A butterfly blade in the 150 mm exhaust duct of a chemical cabinet is set by hand from outside, then locked. This part turns the blade's shaft.

- Datum: the shaft's axis, and the outer face of the fixed bracket that the part turns against.
- Shaft: stainless, 10 mm round, ending 3.1 mm outside that face.
- Grip: a U of 6 mm stainless rod. Its legs stand 32 mm either side of the axis and end toward the duct; it is never taken off.
- Lock: an M6 screw in a 6.2 mm arc slot of the bracket, 17 mm from the axis. It travels with the part through 90°. Its wing nut, 30 mm across the wings, bears on the outside of the part and is turned by hand.
- The operator must be able to read the blade's angle from the part.
- Turning moment: 1 N·m, also when locked.
- The duct's clamps leave a radius of 65 mm free round the axis.
- Cleanroom air at 15 to 30 °C, with traces of solvent vapour.
- 40 a year.

Shaft, lock screw and grip all meet this part at right angles to one plane, so a flat plate does the job. It is laser-cut from 3 mm 304 stainless, which welds to the stainless shaft and grip and needs no paint.

The outline is a slot shape, 100 x 18 mm. Set parallel to the blade, its long axis shows the blade's angle. The shaft's hole is 10.1 mm and the two for the grip are 6.1 mm: 0.1 mm over the rods, close enough to hold them square for welding. At 3 mm thick, the plate leaves the shaft's end 0.1 mm proud, within reach of a weld from outside.

The lock screw has a 6.6 mm clearance hole, 17 mm from the axis and on the line of the grip. When locked, 1 N·m puts 1 / 0.017 = 59 N on the screw, or 59 / (6 x 3) = 3.3 N/mm² on the edge of the hole. The plate is therefore far from its limit.

The wing nut sets the plate's length. Its wings sweep 15 mm round the screw, but with the grip's legs 32 mm from the axis, the near one begins 32 - 17 - 3 = 12 mm from it. The nut then strikes the leg within half a turn, perhaps before it clamps. The holes for the grip are therefore 42 mm from the axis, which leaves 42 - 17 - 3 = 22 mm, 7 mm more than the wings sweep. The grip's designer is asked to widen the U to suit, from 64 to 84 mm between the middles of its legs. No plate is cut until that is settled, as the 64 mm grip doesn't enter these holes. The plate's ends sweep 50 mm, within the free 65 mm.

The part in OpenSCAD (millimetres):

```openscad
// Damper lever.

$fn = 96;

BRACKET = 3;
CLEAR_6 = 6.6;  // clearance hole
QUADRANT_R = 17;
DAMPER_LOOP = 84;  // between the grip's legs, which clear the wing nut
eps = 0.01;

module drill(d, at = [[0, 0]]) {
    for (p = at)
        translate([p[0], p[1], -eps])
            cylinder(d = d, h = BRACKET + 2 * eps);
}

// Upright slot of overall width w and height h
module pad(w, h, z0, z1) {
    translate([0, 0, z0])
        linear_extrude(z1 - z0)
            hull()
                for (s = [-1, 1])
                    translate([0, s * (h - w) / 2])
                        circle(d = w);
}

difference() {
    pad(18, DAMPER_LOOP + 16, 0, BRACKET);
    drill(10.1);
    drill(CLEAR_6, [[0, -QUADRANT_R]]);
    drill(6.1, [for (s = [-1, 1]) [0, s * DAMPER_LOOP / 2]]);
}
```
